Needed: 300 elbow housings a year for a welding robot. Each holds the drive that swings the forearm and the one that rolls it.

Datum: the level elbow axis in the robot's centre plane. The roll axis runs forward, 95 above it. The lower arm stands to one side, its face 99.5 out.

- Elbow drive: seat 69 to the arm's side, neck 95, twelve M4 on a 102 circle. With its wiring it reaches 130 inward from that seat, and is wired from the far side. Peak 150 N m.
- Roll drive: a plate 116 wide, 96 high and 12 thick, front face 158.5 ahead, with eight M4 at ±24 across, ±42 up and at ±44, ±41. Its motor reaches 159 back from there. Peak 32 N m.
- The forearm turns in front, from 176 ahead.
- The robot, 50 kg, is lifted here with the elbow turned 50 degrees down. Its centre of mass then lies 51 ahead of the elbow axis and 25 to the arm's side.
- Spatter outside.

Two drives at right angles, 95 apart, need a barrel that runs into a square nose. That is awkward to weld and wasteful to mill, so I cast it in A356 round one sand core, with walls of 5 mm.

The barrel has a radius of 72 round the elbow drive. The nose is 130 wide and 112 high, and ends at 175, which leaves 1 mm to the turning forearm. The roll drive's plate drops into a pocket that fits its outline, so the pocket locates it and the eight screws clamp it.

Most of the far side opens under a flush cover, because brake, wiring and cable clip are all reached from there.

For lifting, an M10 eye thread sits in the round back, leaned 50 degrees backward. In the lifting position it stands upright over the centre of mass. A boss inside gives it 20 mm of depth. The barrel also carries a small guard.

CAD program (CadQuery, mm):

```python
"""Elbow housing. The origin lies on the roll axis, 95 above the elbow axis; x looks forward, z up, and the lower arm is on the -y side."""

import math
import cadquery as cq

ELBOW_OFFSET = 95  # axis 3 to axis 4
DRAFT = 1.5  # degrees, on all castings
WALL = 6  # radius of the core's corners
LEAD = 0.5  # lead-in chamfer
NECK_SLIP = 0.12  # play of a motor housing in its casting
PITCH = {3: 0.5, 4: 0.7}
COVER, COVER_GAP, COVER_LEDGE, COVER_RIM = 3, 0.4, 10, 12  # flush covers: sheet, play all round, ledge, depth of the cast rim
MARK, MARK_DEEP = 5, 2  # zero marks: a half-round notch on each side of every joint's seam
HOLLOW_25_PCD, HOLLOW_25_COUNT, HOLLOW_25_SCREW = 102, 12, 4
HOLLOW_25_SEAT = 9 - HOLLOW_25_SCREW  # the screws are sunk in the flange
HOLLOW_17_HIGH = 20
PILOT = 2.5
ELBOW_NECK, ELBOW_COLLAR = 95, 138
COLLAR_FLOOR = 12
LEAD_NOTCH = 10
LEAD_ANGLE = 40
BOARD_TURN = 115  # where the joint board stands round the axis
ARM_WALL = 5
ELBOW_HALF, ELBOW_TOP, ELBOW_BARREL, ELBOW_EDGE, ELBOW_NOSE = 65, 56, 72, 11, 175
ELBOW_BLEND, ELBOW_CHIN = 27, 42  # the underside's blend into the nose, and its slope
ELBOW_FACE, ELBOW_BOSS = -69, 68  # where the motor housing seats
ELBOW_LUG, ELBOW_LUG_EDGE = (81, -116, -62, -92), 4  # guard on the barrel: front, bottom, top, side
EYE, EYE_ANGLE, EYE_SIDE, EYE_SPOT, EYE_DEEP = 10, 50, -25, 26, 20  # thread for a DIN 580 eye bolt: over the centre of mass with axis 2 at 0 and axis 3 at 50
BULKHEAD, BULKHEAD_THICK, BULKHEAD_CORNER, BULKHEAD_WINDOW = (116, 96), 12, 12, 70
BULKHEAD_SCREWS = [(42, 24), (41, 44)]  # mirrored both ways
FOREARM_REAR = 176
SLOPE = math.tan(math.radians(DRAFT))
SIDE = cq.Plane(origin=(0, 0, 0), xDir=(1, 0, 0), normal=(0, -1, 0))
SEAT_3 = cq.Plane(origin=(0, ELBOW_FACE - COLLAR_FLOOR, -ELBOW_OFFSET), xDir=(1, 0, 0), normal=(0, -1, 0))
SEAT_4_AHEAD = FOREARM_REAR + PILOT - HOLLOW_17_HIGH
SEAT_4 = cq.Plane(origin=(SEAT_4_AHEAD, 0, 0), xDir=(0, 1, 0), normal=(1, 0, 0))


def rod(place, d, low, high, spots=((0, 0),)):
    return cq.Workplane(place).workplane(offset=low).pushPoints(list(spots)).circle(d / 2).extrude(high - low)


def prism(place, outline, low, high, taper=0):
    """An outline of the xy plane, drawn from z = low to z = high of the place."""
    solid = cq.Solid.extrudeLinear(outline, cq.Vector(0, 0, high - low), taper)
    return cq.Workplane(obj=solid.moved(place.location * cq.Location((0, 0, low))))


def ahead(x):
    """What lies ahead of x."""
    return cq.Workplane("YZ", origin=(x, 0, 0)).rect(200, 200).extrude(300 - x)


def rounded(wide, high, corner, x=0, y=0):
    sketch = cq.Sketch().push([(x, y)]).rect(wide, high).reset().vertices().fillet(corner).reset()
    return sketch.faces().val()


def inset(outline, by):
    return cq.Face.makeFromWires(outline.outerWire().offset2D(-by)[0])


def lid_outline(outline, by, corner=16):
    """A side cover inside an outline, with corners that a cutter can follow."""
    return inset(inset(outline, by + corner), -corner)


def elbow_outline(by=0):
    """The side outline, drawn in by a distance all round."""
    top, barrel, end = ELBOW_TOP - by, ELBOW_BARREL - by, ELBOW_NOSE + 40 - by
    back = top + ELBOW_OFFSET  # radius of the round back
    chin = math.radians(ELBOW_CHIN)
    touch = (barrel * math.sin(chin), -ELBOW_OFFSET - barrel * math.cos(chin))
    throat = (touch[0] + (-top - touch[1]) / math.tan(chin), -top)
    half = back * math.sqrt(0.5)
    return (
        cq.Sketch()
        .segment((end, top), (back - barrel, top))
        .arc((back - barrel, top), (back - barrel - half, half - ELBOW_OFFSET), (-barrel, -ELBOW_OFFSET))
        .arc((-barrel, -ELBOW_OFFSET), (0, -ELBOW_OFFSET - barrel), touch)
        .segment(touch, throat)
        .segment(throat, (end, -top))
        .segment((end, -top), (end, top))
        .assemble()
        .faces()
        .vertices(cq.selectors.NearestToPointSelector((throat[0], throat[1], 0)))
        .fillet(ELBOW_BLEND + by)
        .reset()
    )


def elbow_part(end):
    """What lies behind x = end."""
    sketch = elbow_outline().push([(end + 100, 0)]).rect(200, 400, mode="s").reset().clean()
    return sketch.faces().val()


def drafted(by, left, right, edge):
    """The side outline drawn both ways from the parting plane y = 0, with rounded side edges."""
    sections = [
        elbow_outline(by + abs(z) * SLOPE).faces().val().outerWire().moved(cq.Location((0, 0, z)))
        for z in (left, 0, -right)
    ]
    return (
        cq.Workplane(obj=cq.Solid.makeLoft(sections, True).moved(SIDE.location))
        .faces("<Y or >Y")
        .edges()
        .filter(lambda e: e.Center().x < ELBOW_NOSE + 20)
        .fillet(edge)
    )


BULKHEAD_BACK = SEAT_4_AHEAD - BULKHEAD_THICK
ELBOW_LID = lid_outline(elbow_part(BULKHEAD_BACK - 5), ELBOW_EDGE + 4).mirror("YZ")  # as seen from the right
ELBOW_LID_PLACE = cq.Plane(origin=(0, ELBOW_HALF, 0), xDir=(-1, 0, 0), normal=(0, 1, 0))
# countersunk screws evenly round the flush cover
ELBOW_LID_SCREWS = [
    (round(p.x, 1), round(p.y, 1))
    for p in inset(ELBOW_LID, 0).outerWire().positions([]) or
    ELBOW_LID.outerWire().offset2D(-COVER_LEDGE / 2)[0].positions([(k + 0.5) / 8 for k in range(8)])
] if False else [
    (round(p.x, 1), round(p.y, 1))
    for p in ELBOW_LID.outerWire().offset2D(-COVER_LEDGE / 2)[0].positions([(k + 0.5) / 8 for k in range(8)])
]
EYE_PLACE = cq.Plane(
    cq.Location((ELBOW_TOP + ELBOW_OFFSET - ELBOW_BARREL, EYE_SIDE, -ELBOW_OFFSET), (0, -EYE_ANGLE, 0))
    * cq.Location((0, 0, ELBOW_TOP + ELBOW_OFFSET - 3))
)
BULKHEAD_BOLTS = [(x * wide, y * high) for high, wide in BULKHEAD_SCREWS for x in (-1, 1) for y in (-1, 1)]


def elbow_guard():
    front, low, high, side = ELBOW_LUG

    def outline(edge):
        return rounded(30 + 2 * edge, high - low + 2 * edge, 7 + edge, front - 15, (high + low) / 2)

    foot = ELBOW_HALF - 2
    return (
        prism(SIDE, outline(ELBOW_LUG_EDGE), 40, foot, DRAFT)
        .union(prism(SIDE, outline(ELBOW_LUG_EDGE - (foot - 40) * SLOPE), foot, foot + ELBOW_LUG_EDGE + 2, 45))
        .union(prism(SIDE, outline(0), 45, -side, DRAFT))
        .faces("<Y")
        .edges()
        .fillet(ELBOW_LUG_EDGE)
    )


def elbow_body():
    boss = cq.Workplane("XZ", origin=(0, -45, -ELBOW_OFFSET)).circle(ELBOW_BOSS + 0.5).extrude(-ELBOW_FACE - 45, taper=DRAFT)
    return drafted(0, ELBOW_HALF, ELBOW_HALF, ELBOW_EDGE).cut(ahead(ELBOW_NOSE)).union(boss).union(elbow_guard())


def elbow_room():
    return (
        drafted(ARM_WALL, ELBOW_HALF - ARM_WALL, ELBOW_HALF - COVER_RIM, WALL)
        .cut(ahead(BULKHEAD_BACK - 13))
        .cut(rod(SEAT_3, HOLLOW_25_PCD + 16, -COLLAR_FLOOR - 15, 0))
        .cut(rod(EYE_PLACE, EYE_SPOT + 2, -ARM_WALL, 0))
        .cut(rod(EYE_PLACE, 2 * EYE, -EYE_DEEP, 0))
        .union(prism(ELBOW_LID_PLACE, inset(ELBOW_LID, COVER_LEDGE), -COVER_RIM - 2, 1))
        .union(prism(SEAT_4, rounded(BULKHEAD[0] - 4, BULKHEAD_WINDOW - 4, 10), -BULKHEAD_THICK - 20, -BULKHEAD_THICK + 3))
    )


elbow = elbow_body().cut(elbow_room())
elbow = elbow.cut(rod(SEAT_3, ELBOW_COLLAR + 2, -COLLAR_FLOOR, 20))

# The bore for the motor housing, with a notch that lets the stator's lead pass, and the blind threads of the flange
neck = (ELBOW_NECK + NECK_SLIP) / 2
notch = math.radians(BOARD_TURN - LEAD_ANGLE)
flange_ring = [
    (HOLLOW_25_PCD / 2 * math.cos(2 * math.pi * k / HOLLOW_25_COUNT), HOLLOW_25_PCD / 2 * math.sin(2 * math.pi * k / HOLLOW_25_COUNT))
    for k in range(HOLLOW_25_COUNT)
]
elbow = (
    elbow.cut(rod(SEAT_3, 2 * neck, -COLLAR_FLOOR - 16, -COLLAR_FLOOR))
    .cut(cq.Workplane(obj=cq.Solid.makeCone(neck, neck + LEAD, LEAD, cq.Vector(0, ELBOW_FACE + LEAD, -ELBOW_OFFSET), cq.Vector(0, -1, 0))))
    .cut(rod(SEAT_3, LEAD_NOTCH, -COLLAR_FLOOR - 16, -COLLAR_FLOOR, [(ELBOW_NECK / 2 * math.cos(notch), ELBOW_NECK / 2 * math.sin(notch))]))
    .cut(rod(SEAT_3, HOLLOW_25_SCREW, HOLLOW_25_SEAT - 28 - 4 * PITCH[HOLLOW_25_SCREW], -COLLAR_FLOOR, flange_ring))
)

# The recess of the flush cover, with its threads
elbow = elbow.cut(prism(ELBOW_LID_PLACE, inset(ELBOW_LID, -COVER_GAP), -COVER, 3)).cut(
    rod(ELBOW_LID_PLACE, 3, -8 - 4 * PITCH[3], -COVER, ELBOW_LID_SCREWS)
)

elbow = (
    elbow.cut(prism(SEAT_4, rounded(BULKHEAD[0] + 0.1, BULKHEAD[1] + 0.1, BULKHEAD_CORNER), -BULKHEAD_THICK, 20))
    .cut(prism(SEAT_4, rounded(BULKHEAD[0] + 0.1, BULKHEAD_WINDOW, 6.5), -BULKHEAD_THICK - 26, -BULKHEAD_THICK))
    .cut(rod(SEAT_4, 4, -20 - 4 * PITCH[4], -BULKHEAD_THICK, BULKHEAD_BOLTS))
    .cut(rod(EYE_PLACE, EYE_SPOT, 0, 4))
    .cut(rod(EYE_PLACE, EYE, -EYE_DEEP, 0))
    .cut(rod(SEAT_4, MARK, ELBOW_NOSE - SEAT_4_AHEAD - MARK_DEEP, ELBOW_NOSE - SEAT_4_AHEAD + 1, [(0, -ELBOW_TOP)]))
)

result = elbow
```
